Two status lights on a robot's hood should each glow as one even bar. Design the lens that fills the slot in the hood and holds the LED board.

The hood is 3 mm thick. Its slot has round ends and narrows inward, from 203.4 x 15.4 mm at the outer face to 201.7 x 13.7 mm at the inner one. The lens goes in from inside. The board is 188 x 14 mm and 1.6 mm thick, with 28 LEDs along its upper side and its socket underneath. Single LEDs must not show as dots.

Expect dust, wiping and the odd knock from above; the lens must not be pushed out or in. Quantity: 4,000 a year.

The knocks rule out a brittle lens, and the light needs scattering, so it is opal polycarbonate, injection moulded with walls of 1.6 mm, and of 1.7 to 2 mm in the trough. The top fills the slot with 0.16 mm to spare at its narrowest and stands 0.4 mm proud of the hood. A flange of 214 x 26 mm lies against the hood's inner face; it stops the lens from coming out and gives the bond some 6 mm of land all round. Below the flange the walls go on as a trough to 10 mm under the hood's face. The board is bonded across its foot. The LEDs then sit almost 9 mm from the lens, more than their mean spacing of 188 / 28 = 6.7 mm, so their light overlaps before it reaches the opal. A board of 188 mm is too short for the bar's ends, though: evenly spaced, its last LEDs sit 94 - 3.4 = 90.6 mm from the middle, while the lens reaches 99 mm inside, and its tips would get only about a fifth of the direct light at the middle. It would also leave a half-round opening, about 5 mm deep, at each end of the trough. The board's designer is therefore asked for a board 201 mm long with round ends, which keeps the 28 LEDs in their places and carries one more at each end, 97 mm from the middle and half as bright again as the rest. Added LEDs no brighter than the rest would bring the tips to only about three fifths; these bring them to over four fifths, and nowhere exceed the middle by more than a tenth. The trough's foot, 201.9 x 13.9 mm outside, suits that board: it rests on 1.2 mm of wall at each end and closes the trough. Until that board replaces the one of 188 mm, the bar's ends stay dim. The model below has only the lens. Walls have 1.5 degrees of draft.

CAD program (CadQuery, mm):

```python
"""Light strip."""

import math
import cadquery as cq

WALL = 3

STRIP_L = 202
STRIP_W = 14
STRIP_H, STRIP_FLANGE = 10, WALL + 1.6       # depth of a light strip's trough and of its flange below the hood's face


def prism(low, high, grow, draft):
    """The strip's outline from low to high over the plane; it is grown by grow on the plane, and narrows upward by draft degrees."""
    slope = math.tan(math.radians(draft))
    bottom, top = (2 * (grow - slope * h) for h in (low, high))
    return (
        cq.Workplane("XY")
        .workplane(offset=low)
        .slot2D(STRIP_L + bottom, STRIP_W + bottom)
        .workplane(offset=high - low)
        .slot2D(STRIP_L + top, STRIP_W + top)
        .loft(ruled=True)
    )


flange = (
    cq.Workplane("XY")
    .workplane(offset=-STRIP_FLANGE)
    .slot2D(STRIP_L + 12, STRIP_W + 12)
    .extrude(STRIP_FLANGE - WALL)
)

lens = (
    flange
    .union(prism(-STRIP_FLANGE, 0.4, -0.4, 1.5))
    .union(prism(-STRIP_H, -WALL, 0.2, -1.5))
    .cut(prism(-STRIP_H - 1, 0.4 - 1.6, -0.4 - 1.6, 1.5))
)

result = lens
```
